A bench robot for microplates needs a fixed foot inside a 400 mm circle, held by M6 bench screws, that bears at most 25 kg and a 2.5 N plate 588 mm from the main axis. Measured from that axis and the bench, it seats a belt wheel and slewing bearing at 11 mm height (eight M5 screws at 52.5 mm radius), a 20 mm post at 4 mm height (two M3 screws, 9 mm apart) and, in its rim at 14 mm height, an M16 x 1.5 socket wired to a slip ring round the post. Above it, at 32 mm, turns a table with screwdriving holes at 166 mm radius, carrying an 18.1 mm pulley at 135.8 mm and a 22 mm roller at 106.2 mm, 31.2 mm apart, whose belt is fitted from below; expect spills and ethanol, and make 150 a year. Each of the foot's four sides also needs two 5.5 mm docking holes, 92 mm apart at 14 mm height.

The foot has to seat a bearing and leave a belt drive room to circle under the table. I mill it from 6061 aluminium and anodise it. At 31 mm high it clears the table by 1 mm.

- **Well:** its 148.5 mm radius clears the pulley, which sweeps 135.8 + 9.1 = 144.9 mm. Down to a 4 mm floor it removes π × (148.5² − 62²) × 27 mm³ = 1.54 dm³, or 4.2 kg.
- **Bearing seat:** a ring of 45 to 62 mm radius stays standing to 11 mm. An 18 mm channel through it takes the socket's wires to the slip ring.
- **Window:** pulley and roller together span 31.2 + 9.1 + 11 = 51.3 mm, so a 54 mm hole reaches both. It also drains the well, by a groove in the foot's underside, 20 mm wide and 2 mm deep, that runs from the window straight out through the rim. Without the groove the bench closes the window from below: a spill can stand 7 mm deep, up to the docking holes, and reach the slip ring's wires through the channel.
- **Bench screws:** four lugs have 6.6 mm holes at 166 mm radius, in line with the table's holes. Each head is sunk and bears on 12 mm of metal.

The part in FreeCAD (millimetres):

```python
"""Base."""

import math
import FreeCAD as App
import Part
from FreeCAD import Vector

BASE_R, BASE_H, BASE_FLAT, BASE_CORNER, BASE_FLOOR, WELL_R = 178, 31, 152, 174, 4, 148.5
LUG_W, LUG_R, BOLT_R, SCALLOP_X, SCALLOP_D, DOCK_D, SOCKET_Z = 50, 176, 166, 46, 40, 5.5, 14
SLEW_Z = 14
POST_HOLES = [(-4.5, 0), (4.5, 0)]


def polar(r, *angles):
    return [(r * math.cos(math.radians(a)), r * math.sin(math.radians(a))) for a in angles]


SLEW_OUTER = polar(52.5, *[22.5 + 45 * k for k in range(8)])


def turned(shape, angle):
    return shape.rotated(Vector(0, 0, 0), Vector(0, 0, 1), angle)


def patch(x0, x1, y0, y1, z, r=0):
    """A block of height BASE_H that stands on z, with its upright edges rounded to r."""
    block = Part.makeBox(x1 - x0, y1 - y0, BASE_H, Vector(x0, y0, z))
    if r:
        upright = [e for e in block.Edges if abs(e.CenterOfMass.z - z - BASE_H / 2) < 0.01]
        block = block.makeFillet(r, upright)
    return block


def posts(points, d, start, end, axis="Z"):
    """Cylinders along one axis; points are (x, y), (y, z) or (x, z) across it."""
    way = {"X": Vector(1, 0, 0), "Y": Vector(0, 1, 0), "Z": Vector(0, 0, 1)}[axis]
    places = [{"Z": Vector(u, v, start), "X": Vector(start, u, v), "Y": Vector(u, start, v)}[axis] for u, v in points]
    return [Part.makeCylinder(d / 2, end - start, p, way) for p in places]


def sinks(points, thread, z):
    """Countersinks for ISO 10642 heads, open to the underside."""
    return [Part.makeCone(1.12 * thread, thread / 2, 0.62 * thread, Vector(x, y, z)) for x, y in points]


base = Part.makeCylinder(BASE_R, BASE_H)
base = base.common(patch(-BASE_FLAT, BASE_FLAT, -BASE_FLAT, BASE_FLAT, 0))
base = base.common(turned(patch(-BASE_CORNER, BASE_CORNER, -200, 200, 0), 45))
for turn in (0, 90):  # docking lugs
    base = base.fuse(turned(patch(-LUG_R, LUG_R, -LUG_W / 2, LUG_W / 2, 0, 2), turn))
base = base.removeSplitter()
inner = [
    e for e in base.Edges
    if abs(e.CenterOfMass.z - BASE_H / 2) < 0.01
    and math.hypot(e.CenterOfMass.x, e.CenterOfMass.y) < BASE_FLAT + 5
]
base = base.makeFillet(5.5, inner)

for turn in range(0, 360, 90):  # a scallop with a docking hole at each side of a lug
    scallops = posts([(-SCALLOP_X, BOLT_R), (SCALLOP_X, BOLT_R)], SCALLOP_D, 7, BASE_H)
    docks = posts([(-SCALLOP_X, SOCKET_Z), (SCALLOP_X, SOCKET_Z)], DOCK_D, 135, BASE_FLAT, "Y")
    base = base.cut([turned(s, turn) for s in scallops])
    base = base.cut([turned(s, turn) for s in docks])

well = Part.makeCylinder(WELL_R, BASE_H, Vector(0, 0, BASE_FLOOR))
well = well.cut(Part.makeCylinder(62, BASE_H, Vector(0, 0, BASE_FLOOR)))
well = well.fuse(Part.makeCylinder(45, BASE_H, Vector(0, 0, BASE_FLOOR)))
well = well.fuse(turned(patch(0, 100, -9, 9, BASE_FLOOR), 45))
well = well.fuse(turned(patch(100, BASE_CORNER - 8, -14, 14, BASE_FLOOR, 6), 45))
base = base.cut(well.removeSplitter())

base = base.cut(posts([(0, 0)], 130, SLEW_Z - 3, BASE_H))
base = base.cut(posts(SLEW_OUTER, 5, 0, SLEW_Z))
base = base.cut(posts(polar(120, 160), 54, 0, BASE_H))  # belt and roller are fitted through this window
base = base.cut(turned(patch(120, BASE_R, -10, 10, 2 - BASE_H), 160))  # a groove in the underside drains it through the rim
base = base.cut(posts(polar(BOLT_R, 0, 90, 180, 270), 6.6, 0, BASE_H))  # M6 bench bolts
base = base.cut(posts(polar(BOLT_R, 0, 90, 180, 270), 11, 12, BASE_H))
base = base.cut(posts(POST_HOLES, 3.4, 0, BASE_FLOOR))
base = base.cut(sinks(POST_HOLES, 3, 0))
# M16 x 1.5 for the M12 socket
base = base.cut([turned(s, 45) for s in posts([(0, SOCKET_Z)], 16, BASE_CORNER - 9, BASE_CORNER, "X")])

result = base.removeSplitter()
Part.show(result)
```
